- Closes the back of a swinging hip arm on an exoskeleton, where lightening pockets would catch fingers and dirt.
- Datum: the arm's pivot, at its rear face. The arm runs outward to 248 mm, from 50 below the pivot to 54 above, and is 30 thick.
- Four M4 threads in the rear face: 100 and 233 outward, at 43.5 below and 47.5 above.
- Two pockets open in the rear face: 46 to 134 and 150 to 238 outward, from 37 below to 41 above.
- The pelvis cover, which doesn't move, ends 47 mm outward of the pivot. The arm swings 10 degrees one way and 17 the other, and the two must not touch.
- It carries no load but knocks from chairs and hands, and is wiped down daily.
- 30 a year, for the right side.

At 30 a year a mould doesn't pay, so this is a shell printed in PA12 with a 2.5 mm wall.

It starts 94 mm from the pivot. At 17 degrees its inner corner comes in to 94 cos 17° − 60 sin 17° = 72 mm, still 25 mm clear of the pelvis cover.

That also keeps a finger safe: as the driven arm swings, the gap between them narrows from 47 mm to 25, which is what ISO 13854 asks for. A shell that started at 78 mm would keep the two apart, but leave a finger little more than 10. At 100 mm outward, the inner two bosses would break out of the shell's end, so these screws sit at 116 mm, and the arm's designer is asked to move their threads there.

The shell reaches 25 mm behind the arm and laps 27 mm over its edges, so no gap shows round them. The inner 48 mm of the pocket nearest the pivot would stay open, which is the price of that clearance. Fingers and dirt would still get in there, so the arm must be left solid: its designer is also asked, before the arm is made, to start that pocket 98 mm from the pivot instead of 46, under the shell. This adds 52 × 78 × 23 mm of aluminium, or 0.26 kg. The end toward the pivot is cut round the arm with 0.5 mm to spare. Rear edges are rounded by 11 mm, for whoever bumps into them.

Four bosses of 13 mm run from the skin to the arm's rear face. They take the clamping, so the thin wall isn't bent. The screw heads lie deep in them, on 4 mm of plastic, which lets M4 × 12 screws do. The bosses end 2 mm inside the rear face: at 1 mm, their rims would stand up to 0.7 mm out of the rounded edges, where they would catch a cloth.

CAD program (CadQuery, mm):

```python
"""Right yoke cover, for the back of the hip arm.

X points forward, Y to the wearer's left, Z up. The origin lies on the pivot's axis, 239 ahead of the arm's rear face. The left cover is drawn first, and mirrored to give the right one, which runs outward along -Y.
"""

import cadquery as cq

ABDUCTION_Y = 89  # each abduction axis from the middle
HIP_Y = 292  # middle of hip drum, thigh and knee from the middle
OUTPUT_Z = -47
WALL = 2.5  # sintered covers
ABDUCTION_X, ROTATION_Z = -162, 22
YOKE_Y = HIP_Y - ABDUCTION_Y
YOKE_FACE, YOKE_T = ABDUCTION_X + OUTPUT_Z, 30
SHELF_TOP, SHELF_T, SHELF_HALF = ROTATION_Z + OUTPUT_Z, 25, 45
YOKE_TOP = 54
YOKE_COVER = (-264, -212, 94, YOKE_Y + 52, -55, 60)  # its inner end leaves a finger 25 beside the pelvis cover

CLEARANCE_D, HEAD_D = 4.5, 8.5  # M4 button screws
SCREW_GRIP = 4  # from under the heads to the piece with the thread
SCREW_SEAT = YOKE_FACE - YOKE_T - SCREW_GRIP
SCREW_SPOTS = [(y, z) for y in (116, YOKE_Y + 30) for z in (-43.5, 47.5)]  # the arm's inner threads must move from 100 to 116 to match


def block(x0, x1, y0, y1, z0, z1):
    """A box between two limits on each axis."""
    return cq.Workplane("XY", origin=(x0, y0, z0)).box(x1 - x0, y1 - y0, z1 - z0, centered=False)


def make_left_yoke_cover():
    x0, x1, y0, y1, z0, z1 = YOKE_COVER
    shell = block(x0, x1, y0, y1, z0, z1).edges("|X").fillet(13).faces("<X").edges().fillet(11)
    cavity = (
        block(x0 + WALL, x1, y0 + WALL, y1 - WALL, z0 + WALL, z1 - WALL)
        .edges("|X").fillet(13 - WALL)
        .faces("<X").edges().fillet(11 - WALL)
    )
    arm = block(
        YOKE_FACE - YOKE_T - 0.5, x1,
        y0 - 1, YOKE_Y + SHELF_HALF + 0.5,
        SHELF_TOP - SHELF_T - 0.5, YOKE_TOP + 0.5,
    )
    # they end within the rounded edges
    bosses = (
        cq.Workplane("YZ", origin=(x0 + 2, 0, 0))
        .pushPoints(SCREW_SPOTS)
        .circle(13 / 2)
        .extrude(SCREW_SEAT + SCREW_GRIP - x0 - 2)
    )
    rear = cq.Workplane("YZ", origin=(x0, 0, 0))
    return (
        shell.cut(cavity).cut(arm).union(bosses)
        .copyWorkplane(rear).pushPoints(SCREW_SPOTS).circle(HEAD_D / 2).cutBlind(SCREW_SEAT - x0)
        .copyWorkplane(rear).pushPoints(SCREW_SPOTS).circle(CLEARANCE_D / 2).cutBlind(SCREW_SEAT + SCREW_GRIP - x0)
    )


part = make_left_yoke_cover()

result = part.mirror("XZ")
```
